Once a stepper motor's coils are wound, each slot needs closing so that no wire can reach the rotor. Sizes are from the shaft axis and from the centrelines of the two poles beside the slot, 30° apart.
- Slot liner: its lips lie on the pole shoes, inner faces 37.4 from the axis, from 3.5 to 6.9 off each centreline
- Innermost wire: 37.9 from the axis
- Opening between the lips: about 5.8
- Core 150 long, with 1.5 mm of end insulator on each face
- Slid in from one end over finished coils, then varnished
- 325 V, 130 °C
- 72,000 a year

Only 0.5 mm is free between the liner's lips and the copper, so the wedge is a strip of 0.5 mm polyester film, creased along its middle and cut to length.

The two lips lie square to their own poles, at 30° to each other. A flat strip would stand off one or both, so the crease gives the wedge the same 30°, with an inside radius of 1 mm. The crease also stiffens it for the push through the core.

Each edge begins 5 mm from its pole's centreline and so overlaps the lip by 1.9 mm. The wires behind press it against the lips, and the varnish then fixes it. At 153 mm it covers the full length of the liner, past both ends of the iron.

The model, in CadQuery:

```python
"""Slot wedge."""

import math
import cadquery as cq

SHEET = 0.5
STATOR_SHEETS = 300
CORE_L = STATOR_SHEETS * SHEET
POLES = 12
POLE_STEP = 360 / POLES
SHOE_BACK = 36.9
LINER_T = 0.5  # film of the slot liner
WEDGE_T = 0.5
WEDGE_FROM = 5  # from the middle of each pole
INSULATOR_T = 1.5


def slope(degrees):
    return math.tan(math.radians(degrees))


def turned(x, y, degrees):
    c, s = math.cos(math.radians(degrees)), math.sin(math.radians(degrees))
    return x * c - y * s, x * s + y * c


def mirrored_in_slot(half, apex):
    """Points beside the pole at 0 degrees, the slot's middle, and the same points beside the next pole."""
    return [*half, (apex, apex * slope(POLE_STEP / 2)), *[turned(x, -y, POLE_STEP) for x, y in half[::-1]]]


WEDGE_LINE = mirrored_in_slot([(SHOE_BACK + LINER_T + WEDGE_T, WEDGE_FROM)], SHOE_BACK + LINER_T + WEDGE_T)
inner_line = mirrored_in_slot([(SHOE_BACK + LINER_T, WEDGE_FROM)], SHOE_BACK + LINER_T)
inner_radius = 2 * WEDGE_T
length = CORE_L + 2 * INSULATOR_T

result = (
    cq.Workplane("XY")
    .polyline([*WEDGE_LINE, *inner_line[::-1]])
    .close()
    .extrude(length)
    .edges(cq.selectors.NearestToPointSelector((*WEDGE_LINE[1], length / 2)))
    .fillet(inner_radius + WEDGE_T)
    .edges(cq.selectors.NearestToPointSelector((*inner_line[1], length / 2)))
    .fillet(inner_radius)
)
```
